We need a gear for the corner wheels of a small robot. Their axles are level but splayed 15 degrees in plan, while the idler that drives them lies straight across the robot.

All positions are along the splayed axle, from the inner bearing's face:

- Outer bearing's face: 6.8 mm.
- Idler: 18 straight teeth, module 0.5, 20 degrees, no shift, wide enough for any face here. Its axis is at axle height, 15 degrees to ours. Its pitch cylinder touches our pitch circle 3.9 mm from the datum, on the side toward the robot's middle. Seen from there, our axle leans away as it goes outward.
- Axle: knurled to 2.6 mm from 0.9 to 5.9 mm, then a shoulder to 3.0 mm. It is pushed in from outside.

The wheel must turn at 18/44 of the idler's speed. A held wheel puts 0.19 N m on the gear; a child's pull puts 90 N outward along the axle. Make 40,000 a year.

The ratio fixes 44 teeth, 22 mm across the pitch circle. Ordinary straight teeth would touch a tilted idler at one edge only. These lie on a 15 degree cone, larger toward the outside, so the side that meets the idler runs parallel to it and bears over its width. The profile shift grows steadily through the 3.2 mm disc, which is centred on the 3.9 mm mesh point.

A held wheel gives 190 / 11 = 17 N and about 34 MPa at the idler's tooth root, which acetal bears for a short time. The cone widens one way, so the mould parts at its large face and the gear leaves without a side core. Six shallow ejector marks lie on that face.

The bore is 2.47 mm for the knurl and opens to 3.1 mm at 5.9 mm, where a step stops the shoulder. The hubs end 0.2 mm short of both bearings. Under a pull the outer hub rests on its bearing; the grip of the knurl needs a test.

The part in CadQuery (millimetres):

```python
"""End gear. Its teeth lie on a cone of the splay angle, so that they bear across their width on the straight idler.
z runs outward along the axle from the robot's middle plane; the brief's datum, the inner bearing's face, lies at z = 20."""

from math import acos, cos, pi, radians, sin, sqrt, tan
import cadquery as cq

DRAFT = 0.6
SLOPE = tan(radians(DRAFT))
LEAD_IN = 0.3
BLEND = 0.5  # at the root of hubs and posts
THRUST_RISE = 0.5  # a gear runs on a collar that stands this far above the face with its gate marks
THRUST_D = (3.6, 4.6)  # the collar's face, on a 2 mm pin and on a thicker one
WHEEL_L = 30.0
HUB_BORE_L = 10.0
AXLE_L = 36.2
RUN_D = 3.1  # clears the axle's 3 mm shank, which turns with the gear
SHOULDER_AT = 8.6  # from the axle's inner end; it stops on a step in the gear's bore
PRESS_D = 2.47  # pressed bore in acetal
SPLAY = 15.0  # front axles point forward, rear axles backward
END_RIM = 73.5
END_AXLE_FROM = END_RIM - WHEEL_L + HUB_BORE_L - AXLE_L
MODULE = 0.5
PRESSURE = radians(20)
BACKLASH = 0.1
DEDENDUM = 1.3  # modules; the root is one arc of about R0.3
WHEEL_TEETH = 44
GEAR_HUB_D = 6.0
END_GEAR_FROM = 20.2
END_HUB_D = 7.6  # on the inner side
END_DISC = 22.3
END_DISC_T = 3.2
END_GEAR_TO = 26.6
END_MARKS = (6, 7.0, 2.4, 0.1)  # ejector marks on the outer face: number, radius of their circle, diameter, depth


def gear_outline(z, teeth, shift=0.0):
    """Involute spur outline at height z with round roots and one tooth on +x."""
    pitch_r = MODULE * teeth / 2
    base_r = pitch_r * cos(PRESSURE)
    root_r, tip_r = pitch_r + MODULE * (shift - DEDENDUM), pitch_r + MODULE * (shift + 1)
    foot_r = max(base_r, root_r + 0.22)

    def half(r):
        flank = acos(min(base_r / r, 1))
        return (pi / 2 + 2 * shift * tan(PRESSURE) - BACKLASH / 2 / MODULE) / teeth + tan(PRESSURE) - PRESSURE - tan(flank) + flank

    def point(r, angle):
        return r * cos(angle), r * sin(angle)

    flank = [(r, half(r)) for r in (foot_r, (foot_r + tip_r) / 2, tip_r)]
    step = 2 * pi / teeth
    outline = cq.Workplane("XY", origin=(0, 0, z)).moveTo(*point(foot_r, -half(foot_r)))
    for k in range(teeth):
        rising = [point(r, k * step - a) for r, a in flank]
        falling = [point(r, k * step + a) for r, a in reversed(flank)]
        outline = (
            outline.threePointArc(rising[1], rising[2])
            .lineTo(*falling[0])
            .threePointArc(falling[1], falling[2])
            .threePointArc(point(root_r, (k + 0.5) * step), point(foot_r, (k + 1) * step - half(foot_r)))
        )
    return outline.close().val()


def hub(d, root, end, blend):
    """Drafted boss on the z axis, d across at its root, where it blends into the face that it stands on."""
    rise = blend if end > root else -blend
    return (
        cq.Workplane("XZ")
        .moveTo(0, root)
        .lineTo(d / 2 + blend, root)
        .threePointArc(
            (d / 2 + blend * (1 - sqrt(0.5)), root + rise * (1 - sqrt(0.5))),
            (d / 2, root + rise),
        )
        .lineTo(d / 2 - abs(end - root) * SLOPE, end)
        .lineTo(0, end)
        .close()
        .revolve(360, (0, 0, 0), (0, 1, 0))
    )


def bore(d, mouth, end):
    """Cutter for a blind bore on the z axis with a lead-in at its mouth."""
    lead = LEAD_IN if end > mouth else -LEAD_IN
    return (
        cq.Workplane("XZ")
        .polyline([(0, mouth), (d / 2 + LEAD_IN, mouth), (d / 2, mouth + lead), (d / 2, end), (0, end)])
        .close()
        .revolve(360, (0, 0, 0), (0, 1, 0))
    )


def plain_bore(d, start, stop):
    return cq.Workplane("XY", origin=(0, 0, start)).circle(d / 2).extrude(stop - start)


def thrust_collar(d, face, way):
    """Bevelled collar on the z axis, d across at its face, which looks toward way x z."""
    root = face - way * THRUST_RISE
    return (
        cq.Workplane("XZ")
        .polyline([(0, root), (d / 2 + LEAD_IN, root), (d / 2, face), (0, face)])
        .close()
        .revolve(360, (0, 0, 0), (0, 1, 0))
    )


def axle_bore(inner, shoulder, outer):
    """Cutter for a pressed gear: the seat for the knurl, and a wider pilot whose step stops the axle's shoulder."""
    return bore(RUN_D, outer, shoulder).union(plain_bore(PRESS_D, inner, shoulder))


marks, mark_r, mark_d, mark_depth = END_MARKS
outlines = [
    gear_outline(END_DISC + face, WHEEL_TEETH, (face - END_DISC_T / 2) * tan(radians(SPLAY)) / MODULE)
    for face in (0, END_DISC_T)
]
ejector_marks = (
    cq.Workplane("XY", origin=(0, 0, END_DISC + END_DISC_T))
    .polarArray(mark_r, 0, 360, marks)
    .circle(mark_d / 2)
    .extrude(-mark_depth)
)

result = (
    cq.Workplane(obj=cq.Solid.makeLoft(outlines, True))
    .union(hub(END_HUB_D, END_DISC, END_GEAR_FROM + THRUST_RISE, BLEND))
    .union(thrust_collar(THRUST_D[1], END_GEAR_FROM, -1))
    .union(hub(GEAR_HUB_D, END_DISC + END_DISC_T, END_GEAR_TO, BLEND))
    .cut(axle_bore(END_GEAR_FROM, END_AXLE_FROM + SHOULDER_AT, END_GEAR_TO))
    .cut(ejector_marks)
)
```
